This shell carries everything in a palm-sized indoor quadcopter, 200,000 a year. In mm from the centre on the floor, y forward: four upright 6.0 diameter motors stand on a 48 square, undersides at z 26, leads below; the upper shell meets it at z 33, held by 1.4 x 5 screws from below, 19.3 out on the diagonals; a 28.6 square flight board with its corners cut by 5.2 (underside z 32.2) is screwed at ±(12, 4.8), and a WiFi board, 20 wide within y ±8.1 and 17 wide beyond (underside z 20.7, warm parts down), at (±8.1, 6.1); an 8 x 8 camera faces forward at y 11, z 16.7; and a 17 x 26 x 7 cell enters from the rear between the boards. The WiFi board's 0.6 antenna wire leaves downward at (8.8, 1.5), and a slide switch's knob comes out at the rear through a 4.4 wide opening in the upper shell, which this shell closes from below up to z 33.5. The battery door's 1.4 bar turns at y -13, z 18.3, guard pegs pass 6.7 outside each motor axis, and each leg's 7.6 x 2.4 x 5.2 tenon enters at z 26.4, 22.2 out, bringing 30 N up from a foot 41.4 out. Above z 29.6 the tenon keeps only its part beyond 21.9 out, which clears the screw's head.

So many neighbours meet here that one ABS moulding with 1 mm walls is the light and cheap answer. It parts at z 33, with a side core for the lens hole and a 1.38 mm pin, drawn sideways, for the hinge bore: the knuckle's lips stand 0.14 mm in the way of a core drawn downward, and steel doesn't bend past them as the door's bar does.

Each motor drops into a 6.04 mm bore onto a ledge at z 26. Four ribs stand 0.12 mm proud of the bore and are crushed by 0.1 mm, so the grip survives moulding scatter. A 1.6 mm wide channel on the inner side takes the leads up into the arm.

The battery bay is 20.6 mm wide inside. Four wedges with 30 degree ramps lead the cell in and leave about 0.2 mm each side. The WiFi board rests on four posts above five slots that vent its warm face, and the floor drops locally into a pocket for the camera.

Leg sockets have 1 mm walls rising inside the arms, so that the tenon's bending isn't left to the skin alone. The hinge knuckle is open below, with three staggered lips: the door's bar snaps past them and needs no pin.

The model, in CadQuery:

```python
"""Lower shell."""

import math
import cadquery as cq

MOTOR_SPACING = 48
ARM = MOTOR_SPACING / math.sqrt(2)
WALL = 1.0
SEAM = 33
WAIST = 16.2
POD_R = 5.5
DRAFT = 1
FIT_PLAY, CRUSH = 0.04, 0.1
ARM_BOTTOM = 28
TRAY = [(ARM_BOTTOM, 13, 3.2), (28.8, 14.3, 3.5), (30, 15.3, 4), (31.4, 15.95, 4.9), (SEAM + 0.6, WAIST, POD_R)]
TRAY_ROOM = [(ARM_BOTTOM + WALL, 12.9, 2.3), (29.7, 13.8, 2.55), (30.6, 14.45, 3.05), (31.7, 15, 3.9), (SEAM + 1, WAIST - 0.9, POD_R - 1.1)]
MOTOR_D = 6
MOTOR_Z = 26
BELL_R = POD_R + 0.2
BOWL_BOTTOM = 30
WINDOWS, WINDOW_WIDTH = 3, 2.4
LOWER_WINDOW_TOP = 29.5
CUP_R, CUP_BOTTOM = 4.15, 24.5
CUP_RIB_ANGLES, CUP_RIB_R = (60, 154, 206, 300), 0.3
WIRE_WAY_WIDTH, WIRE_WAY_REACH = 1.6, 4.5
LUG_AT = 6.7
LUG_R = 1.7
LUG_BOTTOM = 31.4
PEG_D = 1.5
PILOT_D = 1.1
CLEARANCE_D = 1.6
HEAD_D = 2.7
SHELL_SCREW_AT = 19.3
SHELL_SCREW_SEAT = 31.2
BOARD_SCREW_LENGTH = 4
BOSS_D, SOCKET_BOSS_D, SPIGOT = 3, 4.8, 0.7
BAY_WIDTH, BAY_BOTTOM, BAY_FRONT = 22.6, 18.3, 14.7
BAY_CORNER = 3
MOUTH_TOP, MOUTH_LEAN = 31.5, 7
HINGE_Y, HINGE_R, KNUCKLE_LENGTH = -13, 1.5, 8.4
BAR_D, BAR_GRIP, KNUCKLE_MOUTH = 1.4, 0.02, 1.86
LIP_REACH, LIP_DEPTH, LIP_LENGTH = 0.15, 0.5, 1  # the middle lip is twice as long
DOOR_WIDTH = 22
BELLY_VENTS, BELLY_VENT, BELLY_VENT_PITCH, BELLY_VENT_Y = 5, (12.6, 1.4), 2.5, -3.3
GUIDE_Y, GUIDE_LAND, GUIDE_RAMP, GUIDE_TOP = (-8.6, 11.6), 0.8, 30, 26.5
CAMERA_SIZE, CAMERA_DEPTH, CAMERA_Y, CAMERA_PLAY = 8, 2.8, 11, 0.2
LENS_LENGTH = 2.3
LENS_HOLE_D = 4.6
FLEX_ROOM = 2.6
CELL = (17, 26, 7)
BOARD_THICKNESS = 0.8
FLIGHT_BOARD_Z = 32.2
POST_X, POST_Y = 12, 4.8
BOARD_SCREWS = [(POST_X, POST_Y), (-POST_X, -POST_Y)]
WIFI_BOARD_TOP = 21.5
WIFI_POST_X, WIFI_POST_Y = 8.1, 6.1
WIFI_SCREWS = [(WIFI_POST_X, WIFI_POST_Y), (-WIFI_POST_X, WIFI_POST_Y)]
WIFI_ANTENNA_PAD = (8.8, 1.5)
ANTENNA_HOLE_D = 1.4
SWITCH_OPENING_WIDTH = 4.4
SWITCH_SILL = 33.5
LEG_TOP = 26.4
LEG = [(0, 41.4, 2.6, 2.5), (0.8, 41.4, 3.05, 2.9), (1.8, 40.9, 2.6, 2.3), (3.2, 39.9, 1.9, 1.65), (6, 38.4, 1.95, 1.55), (9.5, 36.4, 2.3, 1.55),
       (15, 32.4, 2.9, 1.65), (20, 28.1, 3.4, 1.8), (23.4, 24.9, 3.8, 1.9), (LEG_TOP, 22.2, 4.1, 2)]
TENON_AT, TENON, TENON_DRAFT = 22.2, (7.6, 2.4, 5.2), 0.7
TENON_STEP_AT = 21.9
TENON_STEP = 3.2
MOUTH = cq.Plane(origin=(0, HINGE_Y, BAY_BOTTOM), xDir=(1, 0, 0), normal=(0, math.cos(math.radians(MOUTH_LEAN)), math.sin(math.radians(MOUTH_LEAN))))
BAY_FLOOR = BAY_BOTTOM + WALL
WIFI_BOARD_Z = WIFI_BOARD_TOP - BOARD_THICKNESS
CAMERA_Z = WIFI_BOARD_Z - CAMERA_SIZE / 2
CHIN_FLOOR = WIFI_BOARD_Z - CAMERA_SIZE - CAMERA_PLAY
CELL_GUIDE_X = CELL[0] / 2 + 0.2


def arms(part, distance=0):
    """The part on each of the four arms, its x pointing outward, at a distance from the centre."""
    return cq.Workplane().polarArray(distance, 45, 360, 4).eachpoint(lambda loc: part.val().moved(loc)).combine()


def copies(part, points):
    """The part at each of the points."""
    return cq.Workplane().pushPoints(points).eachpoint(lambda loc: part.val().moved(loc)).combine()


def lean(height, angle=DRAFT):
    return height * math.tan(math.radians(angle))


def post(d, bottom, top, draft=DRAFT):
    """A round boss or core on the z axis, of diameter d at its top; a positive draft widens it downward."""
    return cq.Workplane(obj=cq.Solid.makeCone(d / 2 + lean(top - bottom, draft), d / 2, top - bottom, cq.Vector(0, 0, bottom)))


def block(length, width, height, draft=DRAFT, corner=0):
    """A block that stands on the XY plane, or hangs from it, and widens away from it."""
    ends = []
    for z in (0, height):
        grow = lean(abs(z), draft)
        end = cq.Sketch().rect(length + 2 * grow, width + 2 * grow)
        if corner:
            end = end.vertices().fillet(corner + grow)
        ends.append(end.moved(cq.Location((0, 0, z))))
    return cq.Workplane().placeSketch(*ends).loft(ruled=True)


def slot_block(length, width, height, draft=DRAFT):
    """Like a block, but with round ends."""
    grow = 2 * lean(abs(height), draft)
    return (
        cq.Workplane()
        .slot2D(length, width)
        .workplane(offset=height)
        .slot2D(length + grow, width + grow)
        .loft(ruled=True)
    )


def crush_rib(length, radius):
    """A round rib along +z, whose pointed end is its lead-in."""
    return (
        cq.Workplane("XZ")
        .polyline([(0, 0), (radius, 0), (radius, length - 0.6), (radius / 3, length), (0, length)])
        .close()
        .revolve(360, (0, 0, 0), (0, 1, 0))
    )


def even(rows, count):
    """Rows at even steps, on curves through the given ones that never overshoot, so that a loft doesn't bulge."""
    steps = [math.sqrt(math.dist(a, b)) for a, b in zip(rows, rows[1:])]
    rates = [[(v - u) / h for u, v in zip(a, b)] for a, b, h in zip(rows, rows[1:], steps)]
    slopes = [rates[0], *([2 * p * q / (p + q) if p * q > 0 else 0 for p, q in zip(a, b)] for a, b in zip(rates, rates[1:])), rates[-1]]
    out = []
    for i in range(count):
        s, k = i * sum(steps) / (count - 1), 0
        while k < len(steps) - 1 and s > steps[k]:
            s, k = s - steps[k], k + 1
        t, h = s / steps[k], steps[k]
        out.append([(1 + 2 * t) * (1 - t) ** 2 * a + t * (1 - t) ** 2 * h * p + t * t * (3 - 2 * t) * b + t * t * (t - 1) * h * q
                    for a, b, p, q in zip(rows[k], rows[k + 1], slopes[k], slopes[k + 1])])
    return out


def flank(waist, radius):
    """The hollow arc on the +y side that touches two pods: its radius, and where it touches the right one."""
    side = MOTOR_SPACING / 2
    arc = (side ** 2 + (waist - side) ** 2 - radius ** 2) / (2 * (radius + side - waist))
    pod = cq.Vector(side, side, 0)
    return arc, pod + (cq.Vector(0, waist + arc, 0) - pod) * (radius / (arc + radius))


def quarter_outline(waist, radius):
    """A quarter of the X-shaped plan: round one pod, then along the flank to the next."""
    _, touch = flank(waist, radius)
    tip = cq.Vector(1, 1, 0).normalized() * (ARM + radius)
    return (
        cq.Edge.makeThreePointArc(cq.Vector(touch.y, touch.x, 0), tip, touch),
        cq.Edge.makeThreePointArc(touch, cq.Vector(0, waist, 0), cq.Vector(-touch.x, touch.y, 0)),
    )


def tray(rows):
    outlines = []
    for z, waist, radius in even(rows, 8):
        edges = [edge.rotate(cq.Vector(0, 0, 0), cq.Vector(0, 0, 1), turn) for turn in range(0, 360, 90) for edge in quarter_outline(waist, radius)]
        outlines.append(cq.Wire.assembleEdges(edges).translate(cq.Vector(0, 0, z)))
    return cq.Workplane(obj=cq.Solid.makeLoft(outlines))


def behind_mouth():
    """All the space on the bay's side of its leaning mouth."""
    return cq.Workplane(MOUTH).rect(100, 100).extrude(100)


def bay_box(inset, bottom, top):
    """The battery bay, cut off at its leaning mouth; inset by a wall, it is the room inside."""
    return (
        block(BAY_WIDTH - 2 * inset, 40, top - bottom, corner=BAY_CORNER - inset)
        .translate((0, BAY_FRONT - inset - 20, bottom))
        .faces("<Z").edges().fillet(1.5 - inset)
        .intersect(behind_mouth())
    )


def chin_box(inset):
    """The bulge under the bay's nose that holds the camera and the fold of its flex."""
    bottom = CHIN_FLOOR - WALL + inset
    front, rear = BAY_FRONT - 0.17 - inset, CAMERA_Y - CAMERA_DEPTH - FLEX_ROOM - WALL + inset
    return (
        block(CAMERA_SIZE + 2 * (CAMERA_PLAY + WALL - inset), front - rear, BAY_FLOOR + 0.7 * inset - 0.05 - bottom, corner=1.5 - inset)
        .translate((0, (front + rear) / 2, bottom))
        .faces("<Z").edges().fillet(1.15 - inset)
    )


def cup():
    """The bottom of a pod: a bowl on a cup, with the bulge of its wire way and a recess between its three feet."""
    bowl = post(2 * BELL_R + 0.04, BOWL_BOTTOM, SEAM + 0.7, -3).faces("<Z").edges().fillet(1)
    wire_way = block(WIRE_WAY_REACH + 1, WIRE_WAY_WIDTH + 2 * WALL, 6.3, 2, 1.2).translate((-WIRE_WAY_REACH / 2 - 0.5, 0, CUP_BOTTOM))
    return (
        bowl
        .union(post(2 * (CUP_R + lean(6.3, 2)), CUP_BOTTOM, CUP_BOTTOM + 6.3, -2))
        .union(wire_way)
        .cut(cq.Workplane(obj=cq.Solid.makeCone(MOTOR_D / 2 + 0.2, MOTOR_D / 2, MOTOR_Z - WALL - CUP_BOTTOM, cq.Vector(0, 0, CUP_BOTTOM))))
    )


def leg_pad():
    """The pad under an arm on which its leg seats."""
    _, at, half_length, half_thickness = LEG[-1]
    length = 2 * half_length + 4.8
    return (
        slot_block(length, 2 * half_thickness + 0.6, ARM_BOTTOM - LEG_TOP + 0.9, 5)
        .translate((at + half_length + 0.7 - length / 2, 0, LEG_TOP))
    )


def knuckle_slot():
    """The knuckle's bore, and the flared mouth with three staggered lips through which the door's bar snaps into it."""
    bore, flare, lip = (BAR_D - BAR_GRIP) / 2, KNUCKLE_MOUTH / 2, BAR_D / 2 - LIP_REACH
    hinge = (0, HINGE_Y, BAY_BOTTOM)
    part = (
        cq.Workplane("YZ", origin=hinge)
        .polyline([(-bore, 0), (-flare, -HINGE_R), (flare, -HINGE_R), (bore, 0)])
        .close()
        .extrude(KNUCKLE_LENGTH / 2, both=True)
    )
    for x, side in ((0, -1), (KNUCKLE_LENGTH / 2, 1), (-KNUCKLE_LENGTH / 2, 1)):
        part = part.cut(
            cq.Workplane("YZ", origin=(x, HINGE_Y, BAY_BOTTOM))
            .polyline([(side * lip, 0), (side * lip, -LIP_DEPTH), (side * flare, -HINGE_R), (side * flare, 0)])
            .close()
            .extrude(LIP_LENGTH, both=True)
        )
    return part.union(cq.Workplane("YZ", origin=hinge).circle(bore).extrude(KNUCKLE_LENGTH / 2, both=True))


def knuckle():
    hinge = (0, HINGE_Y, BAY_BOTTOM)
    return (
        cq.Workplane("YZ", origin=hinge)
        .circle(HINGE_R)
        .extrude(KNUCKLE_LENGTH / 2, both=True)
        .union(cq.Workplane("YZ", origin=hinge).rect(HINGE_R + 0.8, WALL, centered=False).extrude(KNUCKLE_LENGTH / 2, both=True))
        .cut(knuckle_slot())
    )


def lower_skin():
    hinge_room = (
        cq.Workplane()
        .box(BAY_WIDTH + 2, 5, 4)
        .translate((0, HINGE_Y + HINGE_R + 0.25 - 2.5, BAY_BOTTOM + HINGE_R + 0.2 - 2))
    )
    return (
        bay_box(0, BAY_BOTTOM, 30.4)
        .cut(hinge_room)
        .union(chin_box(0))
        .union(copies(post(BOSS_D - 0.1, WIFI_BOARD_TOP - BOARD_SCREW_LENGTH - 1.3, BAY_BOTTOM + 0.5, -DRAFT), WIFI_SCREWS))
        .union(tray(TRAY))
        .union(arms(cup(), ARM))
        .union(arms(leg_pad()))
        .union(arms(post(2 * LUG_R, LUG_BOTTOM, SEAM + 0.4, -DRAFT), ARM + LUG_AT))
    )


def bay_fittings():
    """On the bay's right side: the cell's two wedges, two posts for the WiFi board, and a stop behind the camera."""
    wall_x = BAY_WIDTH / 2 - WALL / 2
    ramp = (wall_x - CELL_GUIDE_X) / math.tan(math.radians(GUIDE_RAMP))
    wedge = (
        cq.Workplane(origin=(0, 0, BAY_FLOOR - 0.2))
        .polyline([(CELL_GUIDE_X, -GUIDE_LAND), (wall_x, -GUIDE_LAND - ramp), (wall_x, 0), (CELL_GUIDE_X, 0)])
        .close()
        .extrude(GUIDE_TOP - BAY_FLOOR + 0.2, taper=0.6)
    )
    board_post = (
        slot_block(2 * BOSS_D, BOSS_D - 0.2, BAY_FLOOR - 0.2 - WIFI_BOARD_Z)
        .translate((WIFI_POST_X - BOSS_D / 2 + 0.1 + BOSS_D, 0, WIFI_BOARD_Z))
    )
    stop = (
        cq.Workplane(origin=(CAMERA_SIZE / 2 - 0.8 + 1.6 / 2, CAMERA_Y - CAMERA_DEPTH - CAMERA_PLAY / 2 - 0.9 / 2, CHIN_FLOOR - 0.2))
        .rect(1.6, 0.9)
        .extrude(CAMERA_SIZE / 2 + 1, taper=DRAFT)
    )
    return (
        copies(wedge, [(0, y) for y in GUIDE_Y])
        .union(copies(board_post, [(0, WIFI_POST_Y), (0, -WIFI_POST_Y)]))
        .union(stop)
    )


def tenon_block(play, past=0):
    """A leg's tenon, in its arm's frame; with no play, and running past at both ends, it is the socket."""
    length, width, height = TENON
    grow = 2 * lean(past, TENON_DRAFT) - play
    step = (
        cq.Workplane()
        .box(length, 2 * width, height, centered=(True, True, False))
        .translate((TENON_STEP_AT + play / 2 - length / 2, 0, LEG_TOP + TENON_STEP + past / 2))
    )
    return (
        cq.Workplane(origin=(TENON_AT - past / 4, 0, LEG_TOP - past))
        .slot2D(length + grow + past / 2, width + grow)
        .extrude(height + 2 * past, taper=TENON_DRAFT)
        .cut(step)
    )


def lower_room():
    """The hollow of the lower shell, with its bosses, posts and ribs standing in it."""
    bore, floor = (MOTOR_D + FIT_PLAY) / 2, BOWL_BOTTOM + WALL
    pod = (
        cq.Workplane("XZ")
        .polyline([(0, MOTOR_Z), (bore, MOTOR_Z), (bore, MOTOR_Z + 2.9), (bore + 0.06, floor - 1.1), (bore + 0.7, floor),
                   (BELL_R - WALL - 0.2, floor), (BELL_R - WALL + 0.1, SEAM + 1.3), (0, SEAM + 1.3)])
        .close()
        .revolve(360, (0, 0, 0), (0, 1, 0))
        .union(
            block(WIRE_WAY_REACH + 0.8, WIRE_WAY_WIDTH, 6.4, corner=0.5)
            .translate((0.8 - (WIRE_WAY_REACH + 0.8) / 2, 0, MOTOR_Z - WALL - 0.01))
        )
    )
    rib = crush_rib(3.4, CUP_RIB_R).translate((MOTOR_D / 2 - CRUSH + CUP_RIB_R, 0, MOTOR_Z))
    for angle in CUP_RIB_ANGLES:
        pod = pod.cut(rib.rotate((0, 0, 0), (0, 0, 1), angle))

    socket_length = TENON[0] - 0.2
    socket = (
        post(SOCKET_BOSS_D, ARM_BOTTOM, SEAM - 0.1)
        .translate((SHELL_SCREW_AT, 0, 0))
        .union(
            cq.Workplane(origin=(TENON_AT + TENON[0] / 2 + WALL - socket_length / 2, 0, ARM_BOTTOM))
            .slot2D(socket_length, TENON[1] + 2 * WALL)
            .extrude(LEG_TOP + TENON[2] + 0.2 - ARM_BOTTOM, taper=DRAFT)
        )
        .cut(cq.Workplane(obj=cq.Solid.makeCone(BOSS_D / 2 - 0.05, BOSS_D / 2 + 0.1, 1, cq.Vector(SHELL_SCREW_AT, 0, SEAM - SPIGOT))))
    )

    board_posts = [(x, y) for x in (-POST_X, POST_X) for y in (-POST_Y, POST_Y)]
    fittings = bay_fittings()
    return (
        tray(TRAY_ROOM)
        .cut(arms(socket))
        .cut(copies(post(BOSS_D - 0.2, ARM_BOTTOM, FLIGHT_BOARD_Z), board_posts))
        .union(copies(post(PILOT_D, ARM_BOTTOM, FLIGHT_BOARD_Z + 0.5, -0.5), BOARD_SCREWS))
        .union(arms(pod, ARM))
        .union(bay_box(WALL, BAY_FLOOR, MOUTH_TOP))
        .union(chin_box(WALL))
        .cut(fittings)
        .cut(fittings.mirror("YZ"))
        .union(copies(post(PILOT_D, WIFI_BOARD_TOP - BOARD_SCREW_LENGTH - 0.6, WIFI_BOARD_Z + 0.5, -0.5), WIFI_SCREWS))
    )


def lower_windows():
    """Three windows in each cup, open to the bottom."""
    window = (
        block(2.6, WINDOW_WIDTH - 0.45, CUP_BOTTOM - LOWER_WINDOW_TOP - 0.2, 3.5)
        .translate((MOTOR_D / 2 - 0.3 + 2.6 / 2, 0, LOWER_WINDOW_TOP))
    )
    windows = cq.Workplane().polarArray(0, 0, 360, WINDOWS).eachpoint(lambda loc: window.val().moved(loc)).combine()
    return arms(windows, ARM)


def lower_openings():
    """Screw wells, leg sockets, the guards' peg holes, the bay's mouth, vents under the WiFi processor, and the antenna's hole."""
    arm = (
        post(HEAD_D + 0.25, LEG_TOP - 0.5, SHELL_SCREW_SEAT)
        .translate((SHELL_SCREW_AT, 0, 0))
        .union(cq.Workplane(origin=(SHELL_SCREW_AT, 0, SHELL_SCREW_SEAT)).circle(CLEARANCE_D / 2).extrude(SEAM - SHELL_SCREW_SEAT))
        .union(tenon_block(0, 0.5))
        .union(cq.Workplane(origin=(ARM + LUG_AT, 0, LUG_BOTTOM - 1)).circle(PEG_D / 2 + 0.1).extrude(SEAM - LUG_BOTTOM + 2))
    )
    mouth = block(BAY_WIDTH - 2 * WALL + 0.2, 10, ARM_BOTTOM - MOUTH_TOP - 0.5).translate((0, HINGE_Y - 4, MOUTH_TOP))
    door_way = (
        block(DOOR_WIDTH + 0.3, 10, LEG_TOP - MOUTH_TOP - 0.5)
        .translate((0, HINGE_Y - 4, MOUTH_TOP))
        .cut(behind_mouth())
    )
    vent = (
        slot_block(*BELLY_VENT, -WALL - 0.3, 4)
        .rotate((0, 0, 0), (0, 0, 1), 90)
        .translate((0, 0, BAY_FLOOR + 0.1))
    )
    vents = [((i - (BELLY_VENTS - 1) / 2) * BELLY_VENT_PITCH, BELLY_VENT_Y) for i in range(BELLY_VENTS)]
    return (
        arms(arm)
        .union(mouth)
        .union(door_way)
        .union(copies(vent, vents))
        .union(post(ANTENNA_HOLE_D, BAY_FLOOR - WALL - 0.2, BAY_FLOOR + 0.1, 4).translate((*WIFI_ANTENNA_PAD, 0)))
    )


def lens_hole():
    return cq.Workplane("XZ", origin=(0, CAMERA_Y + LENS_LENGTH, CAMERA_Z)).circle(LENS_HOLE_D / 2).extrude(-2 * WALL)


def switch_sill():
    """The tab of the lower shell that closes the switch opening from below."""
    return (
        cq.Workplane(origin=(0, -WAIST + WALL / 2 - 0.02, SEAM))
        .box(SWITCH_OPENING_WIDTH - 0.2, WALL - 0.2, SWITCH_SILL - SEAM, centered=(True, True, False))
    )


result = (
    lower_skin()
    .cut(cq.Workplane(origin=(0, 0, SEAM)).rect(100, 100).extrude(5))
    .cut(lower_windows())
    .cut(lower_openings())
    .cut(lower_room())
    .cut(lens_hole())
    .union(switch_sill())
    .union(knuckle())
)
```
